Fixed housing of a bait-tank pump: sea water enters below and leaves sideways, 10 L/min, up to 0.3 bar. Heights are from its seam with the base.

- Base: 68.9 mm bore below the seam, snap groove 70.5 mm at -3 to -4.6.
- Keyed ring, 15 mm high, sliding outside above the seam; sets the outlet's direction.
- Impeller: 34 mm, at 1 to 11.
- Motor cartridge, from above: 47 mm cup, 68.4 mm spigot sealing at 65. It turns 45 degrees to lock; two ledges (77.3 to 84 mm diameter, tops at 96) take 112 N. Its 14 mm tooth catches at radius 42, height 73, 25 degrees from the outlet; the cartridge may enter either way round.
- Outlet, axis at 42: a 1-11.5 NPSM nut, its rim 40 mm from the pump's axis, ring seat at 63.5, O-ring 25 x 2.

Main rings are 63.5 x 3. Threads are cut after moulding. 5,000 yearly.

ABS, injection moulded with cores from above, below and the outlet, gives this housing in one piece with a main wall of about 3 mm.

Water enters by a 19 mm eye, is thrown out in a 42 mm chamber and rises round the motor's cup, cooling it, to the outlet. Four thin vanes reach almost to the cup and stop it from tipping.

A 70.2 mm bead snaps into the base but can turn there; two keys outside let the ring fix the direction. The base's O-ring sits in a groove below the bead.

Two lugs on the neck hold the cartridge. Each takes 56 N at up to 3.3 mm from its root: about 6 MPa even if only its 14 mm flat carries. Their ends are ramped to draw the cartridge down. The rim has two notches, since the tooth may come to either side.

The outlet ends at 62 mm, so its O-ring is pressed from 2 to 1.5 mm. A rib stops the nut at 40 mm.

The part in FreeCAD (millimetres):

```python
"""Pump body."""

import FreeCAD as App
import Part
from FreeCAD import Vector
from math import radians, tan

CORE_DRAFT = 0.6
OUTLET_D = 32.9
RIB_T = 2.4
BOWL_RIM = -14
BOWL_BORE, SNAP_D, SNAP_Z, SNAP_W, SNAP_RAMP = 68.8, 70.5, -3, 1.6, 2.6
SNAP_END = SNAP_Z - SNAP_W - SNAP_RAMP
BODY_D, RIM_D, RIM_Z, RIM_END, LOCK_RING_H = 72.4, 90, 68, 73, 15
LAND_D, LAND_Z, DETENT, KEY_D = 70.6, 2.5, 0.4, 73.8  # inside the lock ring
PUMP_RING, PUMP_ROOT, BASE_RING_Z, CUP_RING_Z = (63.5, 3), 64.1, -9.5, 65
GUIDES, GUIDE_R, GUIDE_TOP = 4, 23.65, 31
OUTLET_Z, OUTLET_END, OUTLET_NECK, OUTLET_BORE = 42, 62, 29.8, 23.6
OUTLET_THREAD, EYE_D, EYE_Z = (47.5, 58), 19, -3
ADAPTER_D = 42
ADAPTER_AT = 40
CARTRIDGE_ANGLE = 25
NECK_D = 76.6
NECK_TOP = 100.5
NOTCH_R = 42
LUG_D, LUG_W, LUG_Z, LUG_T, LUG_RAMP, LUG_PLAY = 83.2, 26, 96, 4, 1.2, 0.2
LEVER_W = 14

ORIGIN, Y_AXIS, Z_AXIS = Vector(0, 0, 0), Vector(0, 1, 0), Vector(0, 0, 1)


def revolved(*profile, arc=360):
    """Revolves a profile of (diameter, height) points about z."""
    points = [Vector(d / 2, 0, z) for d, z in profile]
    face = Part.Face(Part.makePolygon(points + points[:1]))
    return face.revolve(ORIGIN, Z_AXIS, arc).rotated(ORIGIN, Z_AXIS, -arc / 2)


def along_outlet(shape):
    """Turns a shape from the z axis to the outlet's axis."""
    return shape.rotated(ORIGIN, Y_AXIS, 90).translated(Vector(0, 0, OUTLET_Z))


def ring_groove(root, cord, z):
    """The groove for an O-ring on a spigot."""
    half, outside = 2 * cord / 3, root + 2 * cord + 1
    return revolved((root, z - half), (outside, z - half - 0.2), (outside, z + half + 0.2), (root, z + half))


def drafted_blocks(length, width, z, height, radius, count):
    """Blocks spaced about the z axis, which narrow from z on; a negative height goes down."""
    x, y, rise = length / 2, width / 2, abs(height)
    inset = rise * tan(radians(CORE_DRAFT))
    block = Part.makeWedge(-x, 0, -y, inset - y, inset - x, x, rise, y, y - inset, x - inset)
    block.rotate(ORIGIN, Vector(1, 0, 0), 90 if height > 0 else -90)
    block.translate(Vector(radius, 0, z))
    return [block.rotated(ORIGIN, Z_AXIS, CARTRIDGE_ANGLE + i * 360 / count) for i in range(count)]


waist, waist_top, lug = BOWL_BORE - 0.4, LOCK_RING_H - 1, LUG_Z + LUG_PLAY
body = revolved(
    (0, BOWL_RIM), (waist - 1.5, BOWL_RIM), (waist, BOWL_RIM + 1), (waist, SNAP_END + 1), (SNAP_D - 0.3, SNAP_Z - 1),
    (SNAP_D - 0.3, SNAP_Z - 0.1), (waist, SNAP_Z), (waist, waist_top), (BODY_D, waist_top + 0.2), (BODY_D, 20),
    (75.3, RIM_Z - 0.35), (RIM_D, RIM_Z), (RIM_D, RIM_END - 0.3), (NECK_D, RIM_END), (NECK_D, NECK_TOP), (0, NECK_TOP),
)
body.rotate(ORIGIN, Z_AXIS, 90)  # puts the seam under a key
rim_root = Vector(0, 0, RIM_Z - 0.35)
body = body.makeFillet(4, [min(body.Edges, key=lambda e: e.CenterOfMass.distanceToPoint(rim_root))])
body = body.cut(ring_groove(PUMP_ROOT, PUMP_RING[1], BASE_RING_Z))

# two bayonet lugs, whose ramps draw the cartridge home
lug_ring = revolved(
    (NECK_D - 1, lug - 0.05), (LUG_D, lug + 0.05), (LUG_D, lug + LUG_T - 0.4), (NECK_D - 1, lug + LUG_T - 0.3)
)
lug_points = [
    Vector(x, -LUG_D, z)
    for x, z in [
        (-LUG_W / 2, NECK_TOP), (-LUG_W / 2, lug + LUG_RAMP), (11 - LUG_W / 2, lug - 1),
        (LUG_W / 2 - 11, lug - 1), (LUG_W / 2, lug + LUG_RAMP), (LUG_W / 2, NECK_TOP),
    ]
]
lug_outline = Part.Face(Part.makePolygon(lug_points + lug_points[:1])).extrude(Vector(0, 2 * LUG_D, 0))
body = body.fuse(lug_ring.common(lug_outline))

# notches for the lever's tooth
notches = drafted_blocks(6, LEVER_W + 0.9, RIM_END, RIM_Z - 1 - RIM_END, NOTCH_R + 3, 2)
body = body.cut(notches)

# detents that hold the lock ring down or up
detent = revolved(
    (waist - 0.4, -4.2), (LAND_D + 2 * DETENT, -0.5), (LAND_D + 2 * DETENT, 0.5), (waist - 0.4, 4.2), arc=12
).translated(Vector(0, 0, LAND_Z + 2))
body = body.fuse([detent, detent.rotated(ORIGIN, Z_AXIS, 180)])

# keys for the lock ring
keys = Part.makeBox(3, KEY_D, waist_top + 0.5 - 0.3, Vector(-1.5, -KEY_D / 2, 0.3))
body = body.fuse(keys)

# 1-11.5 NPSM, and a rib that stops the adapter and the raised lock ring
start, end = OUTLET_THREAD
outlet = revolved(
    (0, 0), (OUTLET_NECK, 0), (OUTLET_NECK, start - 0.3), (OUTLET_D, start), (OUTLET_D, end - 0.8),
    (OUTLET_NECK, end), (OUTLET_NECK, OUTLET_END), (0, OUTLET_END),
)
rib = Part.makeBox(ADAPTER_AT, 3, ADAPTER_D, Vector(0, -1.5, OUTLET_Z - ADAPTER_D / 2))
bore_root = OUTLET_BORE - 2 * OUTLET_END * tan(radians(CORE_DRAFT))
bore = revolved((0, 0), (bore_root, 0), (OUTLET_BORE, OUTLET_END), (0, OUTLET_END))
body = body.fuse(along_outlet(outlet)).fuse(rib).cut(along_outlet(bore))

# neck, seal seat, water jacket, impeller chamber and eye, and vanes that keep the cartridge from tipping
body = body.cut(revolved(
    (0, NECK_TOP), (BOWL_BORE + 2.4, NECK_TOP), (BOWL_BORE + 1.6, RIM_END), (BOWL_BORE + 0.15, RIM_END - 2.5),
    (BOWL_BORE - 0.1, CUP_RING_Z - 6), (66.2, 20), (42, 8), (41.6, 0), (EYE_D + 0.2, 0), (EYE_D, EYE_Z), (0, EYE_Z),
))
vanes = drafted_blocks(10.4, RIB_T, 9, GUIDE_TOP - 9, GUIDE_R + 5.2, GUIDES)
body = body.fuse(vanes)
body = body.cut(revolved((0, EYE_Z), (47, EYE_Z), (47.4, 7), (59.6, 13), (60.2, BOWL_RIM), (0, BOWL_RIM)))

result = body.removeSplitter()
Part.show(result)
```
